- Couples the Y ball nut of a desktop router to the gantry's cross plate above it.
- Datum: the screw's axis; mm.
- The nut follows DIN 69051: body 28 across and 32 long; flange 48 across, with flats 40 apart that lie above and below; M5 screws on a 38 circle, at 45 degrees to the vertical.
- The cross plate has a groove along the travel, 52 wide, with its roof 20.5 above the axis. Four holes of 5.5 for M5 screws come down through the roof, 41 apart across the travel and 16 along it. The screws reach 7.5 below the roof.
- The screw is fixed in the base. Sideways, the housing must settle to it before it is tightened; its height can't be adjusted.
- Thrust: 450 N at full feed, 680 N in a stall, either way.
- Chips may fall past it.
- 800 a year.

Sideways the screw itself can place the nut, but in height nothing gives. So the top face is flat and wide, the 28 mm H7 bore is held to its 20.5 mm distance from it, and the block is 51 mm wide in the 52 mm groove. The 5.5 mm holes let its M5 screws shift 0.25 mm each way before they are tightened.

It is milled from 6061-T6. The bore and the face for the flange are cut in one set-up, because a flange that isn't square to the bore would tilt the nut and make it bind on the screw.

The length is 32 mm, like the nut's body, which is then held over its whole length. The height is 41 mm, so the 40 mm flange stays 0.5 mm clear of the groove's roof.

The upper threads, 10 mm deep, lie 20.5 mm either side of the axis. There they miss the bore and leave 2 mm of metal to the flange's threads, which come in from the rear, 11.5 mm deep.

The part in CadQuery (millimetres):

```python
"""Nut housing."""

import cadquery as cq

HOUSING_W = 51
HOUSING_H = 41
HOUSING_SCREW_PITCH = (41, 16)
NUT_D = 28
NUT_BODY_L = 32
NUT_CIRCLE = 38
PITCH = {2: 0.4, 3: 0.5, 4: 0.7, 5: 0.8, 6: 1, 8: 1.25}
CORE = {2: 1.6, 3: 2.5, 4: 3.3, 5: 4.2, 6: 5, 8: 6.8}


def tapped(m, depth, places):
    """Blind tapped holes that end in the drill's point."""
    core = CORE[m]
    drilled = depth + 2 * PITCH[m]
    hole = (
        cq.Workplane("XZ")
        .polyline([
            (0, 0),
            (m / 2, 0),
            (m / 2, -depth),
            (core / 2, -depth),
            (core / 2, -drilled),
            (0, -drilled - 0.3 * core),
        ])
        .close()
        .revolve(360, (0, 0), (0, 1))
        .val()
    )
    return places.eachpoint(lambda loc: hole.moved(loc), True)


nut_face = cq.Workplane("ZX", origin=(0, NUT_BODY_L / 2, 0))
top_face = cq.Workplane("XY", origin=(0, 0, HOUSING_H / 2))

housing = (
    cq.Workplane("XY")
    .box(HOUSING_W, NUT_BODY_L, HOUSING_H)
    .faces(">Y").workplane(origin=(0, 0, 0))
    .hole(NUT_D)  # DIN 69051 nut 16, H7
    .faces(">Y").edges("%CIRCLE").chamfer(0.5)
    .cut(tapped(5, 11.5, nut_face.polarArray(NUT_CIRCLE / 2, 45, 360, 4)))
    .cut(tapped(5, 10, top_face.rarray(*HOUSING_SCREW_PITCH, 2, 2)))
)

result = housing
```
